- Joins a small gearmotor to a leadscrew in line with it. Torque only, up to 0.3 N m in both directions; separate bearings take the thrust.
- Datum: the gearmotor's mounting face.
- Motor shaft: 3 mm, ends at 12 mm, with a flat 0.4 mm deep over its last 7 mm.
- Leadscrew end: 3.45 mm, starts at 12.4 mm, with a flat 0.36 mm deep up to 16 mm.
- Room: from 4 to 17 mm along the axis, and 18 mm across. Tools reach it from one side only. The motor's two screws go in along the axis, past the fitted coupling: their heads are 3 mm across, 6.1 mm to either side of the axis.
- The joint must come apart for service.
- 60 a year.

With 13 mm of length and only 0.4 mm between the shafts, a flexible element would leave little to grip them with, so this is a rigid sleeve and its two bores must be truly in line. They are reamed in one chucking: 3 mm for the motor shaft, and 3.5 mm, 4.6 mm deep, for the leadscrew. A 3.3 mm drilled relief lies between them.

The sleeve is 9 mm across, which lets the motor screws' heads past with 0.1 mm to spare, and 10 mm long. That leaves 2.75 mm of wall at the larger bore, enough thread for an M2.5 set screw, and a 3 mm long screw stays below the surface. One screw sits 2.2 mm from each end and bears on a shaft's flat, so torque does not depend on friction alone. Both face the same way, because a key gets in from only one side. They also lock the shafts endwise, so the leadscrew's is tightened last, with both shafts pushed toward the motor; otherwise thrust could reach the gearhead.

303 stainless holds these small threads through repeated tightening. Two shallow grooves run round the middle.

The part in OpenSCAD (millimetres):

```openscad
// Coupling. z = 0 is its motor end, 6.5 mm from the gearmotor's mounting face; z runs toward the leadscrew.

$fn = 96;

SHAFT_D = 3;
JOURNAL_D = 3.5;
COUPLING_D = 9;
COUPLING_L = 10;
COUPLING_BORE = 4.6;
COUPLING_DRILL = 3.3;
GRUB_Z = 2.2;
GRUB_D = 2.5;
COUPLING_GROOVES = [3.9, 6.1];
GROOVE_W = 0.5;
GROOVE_DEPTH = 0.3;
LEAD_IN = 0.3;
eps = 0.01;

r = COUPLING_D / 2;
c = LEAD_IN;

module body() {
    grooves = [
        for (z = COUPLING_GROOVES) each [
            [r, z - GROOVE_W / 2],
            [r - GROOVE_DEPTH, z - GROOVE_W / 2],
            [r - GROOVE_DEPTH, z + GROOVE_W / 2],
            [r, z + GROOVE_W / 2]
        ]
    ];
    rotate_extrude()
        polygon(concat(
            [[0, 0], [r - c, 0], [r, c]],
            grooves,
            [[r, COUPLING_L - c], [r - c, COUPLING_L], [0, COUPLING_L]]
        ));
}

// The leadscrew journal's bore, with a lead-in chamfer at its mouth.
module journal_bore() {
    translate([0, 0, COUPLING_L - COUPLING_BORE])
        cylinder(d = JOURNAL_D, h = COUPLING_BORE + eps);
    translate([0, 0, COUPLING_L - c])
        cylinder(r1 = JOURNAL_D / 2, r2 = JOURNAL_D / 2 + c + eps, h = c + eps);
}

difference() {
    body();
    translate([0, 0, -eps])
        cylinder(d = SHAFT_D, h = COUPLING_L + 2 * eps);
    journal_bore();
    translate([0, 0, COUPLING_L - COUPLING_BORE - 0.5])
        cylinder(d = COUPLING_DRILL, h = COUPLING_BORE + 0.5 + eps);
    for (z = [GRUB_Z, COUPLING_L - GRUB_Z])
        translate([0, -r - eps, z])
            rotate([-90, 0, 0])
                cylinder(d = GRUB_D, h = r + eps);
}
```
